Job: a small bearing seat between an air pad and the steel ball that pushes on it.

The pad is aluminium and has a round pocket, 12.7 mm across and 6 mm deep, in the middle of its back. Your part sits in it. In some pads it rests on the pocket's floor. In others it rests on a stack of disc springs, 12.5 mm outside and 6.2 mm inside, and must slide freely as they give.

The ball has a 3 mm radius and is hardened. It has to centre itself, and the pad must be free to tip a fraction of a degree about it. The stud behind the ball widens to 10 mm, starting level with the ball's centre. In the rigid pads nothing may stand above the pad's back.

The worst load is 1.3 kN along the axis. The room is dry and clean, but the compressed air can carry some moisture. Quantity: 8,400 a year.

The aluminium pad can't take the ball directly. In a 90° cone a ball of 3 mm radius touches on a circle 4.24 mm across. A load of 1.3 kN presses there with 1,300 / sin 45° = 1,840 N over 13.3 mm, or 138 N/mm. Between steel parts that is a contact pressure of about 1.3 GPa, so the seat is 420 stainless, which hardens and also stands damp air.

It is turned from bar. A spot drill sinks the 90° cone 3.5 mm deep, which centres the ball and leaves 2.5 mm of steel below the point. Then the seat is hardened to about 50 HRC: left as soft bar, it would start to yield at about 0.6 GPa, less than half the pressure here. The cone's mouth lies 0.7 mm below the ball's centre, so the stud's shoulder stays clear when the pad tips.

The outside is 12.6 mm, 0.1 mm less than the pocket, and slides as the springs give. At 6 mm high it ends flush with the back of a rigid pad. The underside is flat, so it spreads the load on the pocket's floor or on the springs. Its lower edge has a 0.4 mm chamfer to enter the pocket.

CAD program (OpenSCAD, mm):

```openscad
// Ball seat.

$fn = 96;

SEAT_D = 12.6;
SEAT_H = 6;
CONE_H = 3.5;

SEAT_PROFILE = [
    [0, 0],
    [SEAT_D / 2 - 0.4, 0],
    [SEAT_D / 2, 0.4],
    [SEAT_D / 2, SEAT_H],
    [CONE_H, SEAT_H],
    [0, SEAT_H - CONE_H]
];

// A body of revolution about z; profile is a list of [radius, z].
module turned(profile) {
    rotate_extrude()
        polygon(profile);
}

turned(SEAT_PROFILE);
```
